- Outer skin of a benchtop wire-cutting machine: front, sloping panel face, top and back. 500 a year, used indoors among dust.
- Datum, mm: x from the middle, y rearward from the mechanism plate's front face, z up from the bench.
- Side panels close the ends, outer faces at x ±209: y 14–304, z 25–306, upper corners rounded 3, slope 24° from z 236.7.
- Front: the mechanism plate (x ±200, z 36–233) is held by M5 screws at x 0, ±162, z 43, 226. The mechanism behind it draws out forward: x ±188, z 53.7–217, with screw heads down to z 51.6 at x −56 to −19.
- Slope: flush panel 368×106, centred at y 90.6, z 273.
- Top: tray floor 384×74 underneath, centred at y 257.
- Back: flush 3 kg cover, 368×198, z 86–284; M5 hinge screws at x ±115, ±145, z 70. Mains inlet cut-out 27.5×32 at x 175, z 55.

One sheet can form all four faces, with no seams between them. I bend it from 2 mm DC01. At 500 a year, laser and press brake suit it, as neither needs a tool made for this part. The bends of 66°, 24° and 90° have 3 mm inside radii, to match the side panels' corners.

The front opening is 380 × 167.5 mm. It leaves the mechanism 2 mm a side, and the plate laps it by 10 mm there. A notch 58 mm wide goes 6 mm lower; without it the low screw heads would pass with only 0.6 mm to spare.

The gap is 1.5 mm around the panel and 1 mm around the cover. The tray's opening, 364 × 54 mm, leaves its floor a 10 mm lap on every side.

A thread cut in 2 mm sheet has 2 / 0.8 = 2.5 turns, too few for M5. The screws therefore get 6.4 mm holes for clinch nuts. Powder coating follows the welding of the case.

The model, in build123d:

```python
"""Shell. Front, slope, top and back, bent from one sheet."""

import math
from build123d import *

SIDES = (1, -1)  # inlet, outlet
CASE_W = 418
CASE_FRONT, CASE_BACK = 12, 306
CASE_BOTTOM, CASE_BROW, CASE_TOP = 25, 238, 308
SLOPE = 24
SHEET, BEND_R = 2, 3
RIDGE_Y = CASE_FRONT + (CASE_TOP - CASE_BROW) / math.tan(math.radians(SLOPE))
MOUTH_W, MOUTH_Z = 380, (51, 218.5)  # opening behind the mechanism plate
MOUTH_NOTCH = (58, 6)  # the solenoid passes here
TRAY_W = 364
TRAY_D = 54
TRAY_Y = 257
PANEL_W, PANEL_H, PANEL_UP, PANEL_GAP = 368, 106, 86, 1.5
COVER_W = 370
COVER_H = 200
HINGE_Z = 85
HINGE_X = 130
HINGE_PITCH = 30
HINGE_HOLES = [s * HINGE_X + k * HINGE_PITCH / 2 for s in SIDES for k in SIDES]
INLET_X = 175
INLET_Z = 55
INLET_CUT = (27.5, 32)
PLATE_SCREWS = [(x, z) for z in (43, 226) for x in (-162, 0, 162)]
ROCK_X = 40
SWING = 14
SWING_LEVER = 22
LINK_L = 36
SOLENOID_EYE = 38.8
SOLENOID_STROKE = 2 * SWING_LEVER * math.sin(math.radians(SWING / 2))
LINK_X = ROCK_X + SOLENOID_STROKE / 2
SOLENOID_X = LINK_X - LINK_L - SOLENOID_EYE - SOLENOID_STROKE
CLINCH_HOLE = 6.4


def front(x, y, z, turn=0):
    """The piece's z points at the viewer; turn is the angle of its x, seen from the front."""
    return Location((x, y, z), (90, 0, 0)) * Rot(0, 0, turn)


ON_SLOPE = Location((0, CASE_FRONT, CASE_BROW), (SLOPE, 0, 0))
ON_PANEL = ON_SLOPE * Pos(0, PANEL_UP)
ON_COVER = front(0, CASE_BACK, HINGE_Z)


def case_profile(inset):
    """The case's side outline, drawn in by inset."""
    lean = inset * math.tan(math.radians((90 - SLOPE) / 2))
    with BuildSketch() as outline:
        Polygon((CASE_FRONT + inset, CASE_BOTTOM), (CASE_BACK - inset, CASE_BOTTOM), (CASE_BACK - inset, CASE_TOP - inset),
                (RIDGE_Y + inset * math.tan(math.radians(SLOPE / 2)), CASE_TOP - inset), (CASE_FRONT + inset, CASE_BROW - lean), align=None)
        fillet(outline.vertices().sort_by(Axis.Y)[2:], BEND_R + SHEET - inset)
    return outline.sketch


with BuildPart() as shell:
    with BuildSketch(Plane.YZ):
        add(case_profile(0))
        add(case_profile(SHEET), mode=Mode.SUBTRACT)
    extrude(amount=CASE_W / 2, both=True)
    with BuildSketch(Plane.XZ.offset(-CASE_FRONT)):
        with Locations((0, sum(MOUTH_Z) / 2)):
            RectangleRounded(MOUTH_W, MOUTH_Z[1] - MOUTH_Z[0], 3)
        with Locations((round(SOLENOID_X), MOUTH_Z[0])):
            RectangleRounded(MOUTH_NOTCH[0], 2 * MOUTH_NOTCH[1], 3)
        with Locations(*PLATE_SCREWS):
            Circle(CLINCH_HOLE / 2)
    extrude(amount=-SHEET, mode=Mode.SUBTRACT)
    with BuildSketch(Plane(ON_PANEL)):
        RectangleRounded(PANEL_W + 2 * PANEL_GAP, PANEL_H + 2 * PANEL_GAP, 1)
    extrude(amount=-SHEET, mode=Mode.SUBTRACT)
    with BuildSketch(Plane.XY.offset(CASE_TOP)):
        with Locations((0, TRAY_Y)):
            RectangleRounded(TRAY_W, TRAY_D, 3)
    extrude(amount=-SHEET, mode=Mode.SUBTRACT)
    with BuildSketch(Plane(ON_COVER)):  # the back's openings
        with Locations((0, COVER_H / 2)):
            RectangleRounded(COVER_W, COVER_H, 3)
        with Locations((INLET_X, INLET_Z - HINGE_Z)):
            RectangleRounded(*INLET_CUT, 1)
        with Locations(*[(x, -HINGE_PITCH / 2) for x in HINGE_HOLES]):
            Circle(CLINCH_HOLE / 2)
    extrude(amount=SHEET, mode=Mode.SUBTRACT)

result = shell.part
```
